- Houses the ball of a motor-driven three-way valve and carries the actuator. 3,000 a year.
- Lengths run from the centre of the floating 70 mm ball.
- Left, right, front: end caps, M76 × 1.5, whose shoulders stop at 53 mm. Gaskets: 81 mm across, 1.5 mm thick when crushed.
- Back, no port: a seat 50 mm across with a 38 mm bore rests at 34.5 mm. The seats' crush allows ±0.02 mm here and at the shoulders.
- Up: the stem, put in from inside. Its 28 mm collar bears on a washer whose top lies at 40 mm; the washer's 21 mm sleeve reaches 43.8 mm. An O-ring at 49 mm needs a 19 mm bore; 24 mm packing starts at 52 mm. A socket must reach the 24 mm stem nut.
- Top, 82 mm: actuator, ISO 5211 F07 and F05, bolted from below by spanner.
- 63 bar, tested at 94.5; 160 Nm from the actuator.
- Water, oil, steam at 180 °C; outdoors.

The body must hold 94.5 bar and pass 160 Nm back from the actuator. Investment-cast 316 stands steam and rain, and gives arms, neck and yoke in one piece. Threads, seats and bores are machined.

- **Wall.** It is thinnest, 3 mm, round the front gasket: 9.45 MPa × 40.5/3 = 128 MPa, against a yield near 200 MPa.
- **Blind seat.** The wall behind its pocket is 7.5 mm thick. A 3 mm slot vents the room behind the seat, so the ball isn't pressed onto it.
- **Stem bore.** It steps from 28.2 down to 19 mm, so the collar can't blow out.
- **Yoke.** Four posts carry the pad, with windows on the diagonals, under the bolts. Each post, 17 × 4 mm, takes 160 Nm/(4 × 19.5 mm) = 2,050 N. Held at both ends of its 14 mm height, it bends with 2,050 N × 7 mm/193 mm³ = 75 MPa. The 35 mm bore between them admits the socket.
- **Front port.** It is bored 2.5 mm further in than the side ports, so that no sliver stands where they cross.

The model, in CadQuery:

```python
"""Valve body."""

from math import radians, tan
import cadquery as cq

LEAD_IN = 0.7
M6_CLEAR = 6.6
BODY_R, BODY_END, PORT_END, BORE = 44, 53, 75, 38
CAP_THREAD = 76
CAP_MINOR = 74.4
CAP_START = 39.5
CAVITY_R = 36.5
SEAT_R = 25
SEAT_BACK = 34.5
NOSE_R = 26.5
NOSE = 27.5
BLIND_END = 37
MIDDLE_BORE_END = 34  # the middle port is bored further in than the side ports, so that no sliver stands where they cross
GASKET_R, GASKET_T = 40.5, 1.5
NECK_R, YOKE_R, YOKE_POST, YOKE_Z = 16, 21.5, 17, 59
YOKE_BORE, YOKE_FLOOR = 35, 62.5  # the bore takes a socket for the stem nut
PAD, PAD_T, PAD_TOP = 70, 5.5, 82
F07 = 70
F05 = 50
M8_CLEAR = 9
STEM_BORE = 19
COLLAR_D = 28
THRUST_Z = 40
GUIDE_D, GUIDE_L = 21, 4  # the thrust washer's sleeve and the packing guide the shank, clear of all steel
PACKING_D = 24
PACKING_Z = 52
PORTS = ["XZ", "YZ", cq.Plane((0, 0, 0), (0, -1, 0), (-1, 0, 0))]  # middle, right, left
BLIND = cq.Plane((0, 0, 0), (1, 0, 0), (0, 1, 0))


def rod(d, start, end, plane="XY"):
    return cq.Workplane(plane).workplane(offset=start).circle(d / 2).extrude(end - start)


def body_outside():
    body = (
        rod(2 * BODY_R, -BODY_END, BODY_END, "YZ")
        .union(rod(2 * BODY_R - 1, 0, BODY_END, "XZ"))
        .edges("%BSPLINE")
        .fillet(7)
    )
    neck = rod(2 * NECK_R, 30, YOKE_FLOOR, cq.Plane((0, 0, 0), (0, 1, 0), (0, 0, 1)))
    body = (
        body.union(neck)
        .edges(cq.selectors.BoxSelector((-20, -20, 35), (20, 20, 50), boundingbox=True))
        .fillet(7)
    )

    # yoke: four posts, with a window under each bolt
    yoke = (
        cq.Workplane("XZ")
        .moveTo(0, YOKE_Z - 1.3)
        .lineTo(NECK_R - 1, YOKE_Z - 1.3)
        .lineTo(YOKE_R - 2, YOKE_Z)
        .radiusArc((YOKE_R, YOKE_Z + 2), -2)
        .lineTo(YOKE_R, PAD_TOP - 1)
        .lineTo(0, PAD_TOP - 1)
        .close()
        .revolve(360, (0, 0, 0), (0, 1, 0))
    )
    windows = (
        cq.Workplane("XY")
        .rarray(YOKE_POST + YOKE_R, YOKE_POST + YOKE_R, 2, 2)
        .rect(YOKE_R, YOKE_R)
        .extrude(PAD_TOP)
    )
    body = body.union(yoke.cut(windows))

    # boss behind the blind seat
    boss = (
        cq.Workplane("XY")
        .moveTo(0, 20)
        .lineTo(31, 20)
        .lineTo(30, 41.5)
        .radiusArc((27, 44.5), -3)
        .lineTo(0, 44.5)
        .close()
        .revolve(360, (0, 0, 0), (0, 1, 0))
    )
    body = body.union(boss)

    # marking pad on the right arm
    marking_pad = cq.Workplane("YZ").center(0, BODY_R - 3.5).rect(24, 8).extrude(BODY_END)
    body = body.union(marking_pad)

    # rib up the neck
    rib = (
        cq.Workplane("XY", origin=(12, 0, BODY_R - 4))
        .rect(15, 12)
        .extrude(YOKE_Z - BODY_R + 6)
        .edges("|Z")
        .fillet(2)
    )
    body = body.union(rib)

    # its blend into the marking pad
    blend = (
        cq.Workplane("XZ")
        .moveTo(17.5, BODY_R - 1.5)
        .lineTo(25.5, BODY_R - 1.5)
        .lineTo(25.5, BODY_R + 0.5)
        .radiusArc((19.5, BODY_R + 6.5), 6)
        .lineTo(17.5, BODY_R + 6.5)
        .close()
        .extrude(4, both=True)
    )
    body = body.union(blend)

    pad = (
        cq.Workplane("XY", origin=(0, 0, PAD_TOP - PAD_T))
        .rect(PAD, PAD)
        .extrude(PAD_T)
        .edges("|Z")
        .fillet(10)
    )
    return body.union(pad)


def body_cavity():
    nose = (
        cq.Workplane("XY")
        .polyline([(0, NOSE), (NOSE_R, NOSE), (NOSE_R + 10, NOSE + 10), (0, NOSE + 10)])
        .close()
        .revolve(360, (0, 0, 0), (0, 1, 0))
    )
    # vents the room behind the blind seat, so that the ball isn't pressed on it
    vent = cq.Workplane("XY").box(2 * BODY_END, 2 * SEAT_BACK + 3, 3)
    return (
        rod(2 * CAVITY_R, -PORT_END, PORT_END, "YZ")
        .union(rod(2 * CAVITY_R - 0.4, 0, PORT_END, "XZ"))
        .cut(nose)
        .union(vent)
    )


MOUTH_ENDS = [MIDDLE_BORE_END, CAVITY_R, CAVITY_R]

body = body_outside().cut(body_cavity())

for port, end in zip(PORTS, MOUTH_ENDS):
    body = (
        body.cut(rod(CAP_MINOR, end, BODY_END, port))
        .cut(rod(2 * GASKET_R, BODY_END - GASKET_T, BODY_END, port))
        .cut(rod(CAP_THREAD, CAP_START, BODY_END, port))
    )

body = body.cut(rod(2 * SEAT_R, NOSE - 2, SEAT_BACK, BLIND)).cut(rod(BORE, NOSE, BLIND_END, BLIND))

for d, start, end in (
    (COLLAR_D + 0.2, 30, THRUST_Z),
    (GUIDE_D, 30, THRUST_Z + GUIDE_L),
    (STEM_BORE, 30, PAD_TOP),
    (PACKING_D, PACKING_Z, PAD_TOP),
    (YOKE_BORE, YOKE_FLOOR, PAD_TOP),
):
    body = body.cut(rod(d, start, end))

# The cone that leads an O-ring into a bore
lead_start = THRUST_Z + GUIDE_L
lead_end = lead_start + LEAD_IN / tan(radians(14))
stem_lead = (
    cq.Workplane("XZ")
    .polyline([(0, lead_start), (STEM_BORE / 2 + LEAD_IN, lead_start), (STEM_BORE / 2, lead_end), (0, lead_end)])
    .close()
    .revolve(360, (0, 0, 0), (0, 1, 0))
)
body = body.cut(stem_lead)

for circle, d in ((F07, M8_CLEAR), (F05, M6_CLEAR)):
    holes = (
        cq.Workplane("XY", origin=(0, 0, PAD_TOP))
        .polarArray(circle / 2, 45, 360, 4)
        .circle(d / 2)
        .extrude(-PAD_T)
    )
    body = body.cut(holes)

result = body
```
